The idler of a rubber track rides in a sliding head made of two 5 mm cheeks, 32 mm apart. A spring pushes that head forward to tension the track. Design the piece that passes the spring's thrust into the cheeks.

Take the centre of the spring's axis between the cheeks as datum. An M12 bolt runs along that axis. It clamps the spring's guide, which ends in a Ø28 face, against the back of your piece, with the bolt's head on the front. Each cheek has two 9 mm holes, 16 mm above and 16 mm below the axis. The thrust reaches 1,230 N when an obstacle pushes the idler right back.

Stay within 22 mm along the axis and 27 mm above and below it. Mud and water get in. We build 40 a year.

The thrust enters in the middle and leaves at both cheeks, so the piece is a short beam, and it also sets the cheeks' spacing. A plain block does both: 6061-T6 flat bar, which withstands the wet uncoated, sawn, drilled and tapped in a jig.

It is 32 mm wide to fill the gap, 48 high and 16 along the axis. The 16 mm leaves 4 mm of metal on each side of the M8 threads that take the cheek screws. Those threads run right through at 16 mm above and below the axis, so one drilling serves both cheeks.

A 12.2 mm cross hole guides the M12 bolt and leaves about 6 mm to each thread.

Strength isn't the limit. At the cross hole, 1,230 × 32 / 4 N mm on a section 35.8 mm high and 16 deep, less the two threads, gives about 7 MPa.

The model, in FreeCAD:

```python
"""Spring block. Stands between the head's cheeks; the M12 bolt clamps the spring's guide to it.
The origin is the brief's datum: x runs along the spring's axis, y points up, and z runs from cheek to cheek."""

import FreeCAD as App
import Part
from FreeCAD import Vector

WIDE = 32
BLOCK_L = 16
BLOCK_H = 48
BLOCK_SCREWS = 32
BLOCK_HOLE = 12.2


def grid(size):
    return sorted({(i * size[0] / 2, j * size[1] / 2) for i in (-1, 1) for j in (-1, 1)})


block = Part.makeBox(BLOCK_L, BLOCK_H, WIDE, Vector(-BLOCK_L / 2, -BLOCK_H / 2, -WIDE / 2))
for x, y in grid((0, BLOCK_SCREWS)):
    block = block.cut(Part.makeCylinder(8 / 2, WIDE + 2, Vector(x, y, -WIDE / 2 - 1)))
block = block.cut(Part.makeCylinder(BLOCK_HOLE / 2, BLOCK_L + 2, Vector(-BLOCK_L / 2 - 1, 0, 0), Vector(1, 0, 0)))

result = block
Part.show(result)
```
